A 1,500 mm long aileron hangs on one removable hinge pin. 48 pins are needed a year.

Positions run from the aileron's inner end.

- Three hinge lugs at 9.7, 625.7 and 1,484.3 mm have plastic bushes with a 5.06 mm bore.
- Ribs with 5.1 mm holes stand 6.1 to 6.7 mm to each side of the lugs, but 12.7 mm outboard of the last one. Tubes with a 5.6 mm bore lead from lug to lug.
- A collar at 1,491 mm, bored 5.04 mm, locks the pin with an M3 set screw.
- The pin goes in from the outer end through an 8 mm hole in the wing tip, and must come out again the same way after years outdoors.
- It must not stick out at either end of the aileron.
- Greatest load: 400 N at the middle lug, while the aileron swings ±20°.

The bushes set the diameter at 5 mm. At the middle lug the ribs share 400 N on both sides, so the pin bends with 200 N x 6.1 mm = 1.2 N m. Over 12.3 mm³ that is about 99 MPa, which 304 stainless carries. It also won't rust into the bushes.

Bright drawn rod already has the finish and size, so the pin is only cut, pointed, grooved and tapped. It is 1,499 mm long and ends 0.5 mm inside the aileron at each end.

Both ends have a 0.7 mm chamfer, which finds its way through tubes, ribs and bushes over 1.5 m. The outer end has an M3 thread 4 mm deep, in a tap hole of 6 mm. A threaded rod goes in there through the wing tip and draws the pin once the collar is loose.

The collar's screw sets the depth of that thread. It bears 8.5 mm from the pin's outer end, where the 10 mm deep tap hole of an 8 mm thread would leave a wall of only 1.25 mm. The screw could dent and swell the pin there, and with 0.04 mm of play in the collar the pin would then jam. So the tap hole ends short of the screw, and a groove 3 mm wide and 0.2 mm deep runs round the pin, from 7 to 10 mm from the outer end. The screw bears there on solid metal, and its mark stays below the surface.

CAD program (CadQuery, mm):

```python
"""Aileron pin. z = 0 is its outer end and z runs inward, whereas the brief counts from the aileron's inner end."""

import cadquery as cq

AILERON_ENDS = (878, 2378)
PIN_D = 5
PIN_POINT = 0.7
SCREW_GROOVE, SCREW_GROOVE_DEPTH = (7, 10), 0.2  # from the outer end; the collar's screw bears at 8.5
PITCHES = {3: 0.5, 4: 0.7, 5: 0.8, 6: 1.0, 8: 1.25, 10: 1.5, 12: 1.75}


def pin_length(ends):
    return ends[1] - ends[0] - 1


def pin_holes():
    """A thread in the outer end takes the rod that draws the pin; its tap hole ends short of the collar's screw."""
    d, depth = 3, 4
    beyond = 2  # the tap drill runs on so far under a blind thread
    tap_drill = round(d - PITCHES[d] + 0.01, 1)
    thread = cq.Workplane("XY").circle(d / 2).extrude(depth)
    return thread.union(cq.Workplane("XY").circle(tap_drill / 2).extrude(depth + beyond))


def screw_groove():
    """The ring that is turned off, so that the screw's mark stays below the pin's surface."""
    start, end = SCREW_GROOVE
    return (
        cq.Workplane("XY", origin=(0, 0, start))
        .circle(PIN_D / 2 + 1)
        .circle(PIN_D / 2 - SCREW_GROOVE_DEPTH)
        .extrude(end - start)
    )


pin = (
    cq.Workplane("XY")
    .circle(PIN_D / 2)
    .extrude(pin_length(AILERON_ENDS))
    .edges("%CIRCLE")
    .chamfer(PIN_POINT)
    .cut(screw_groove())
    .cut(pin_holes())
)

result = pin
```
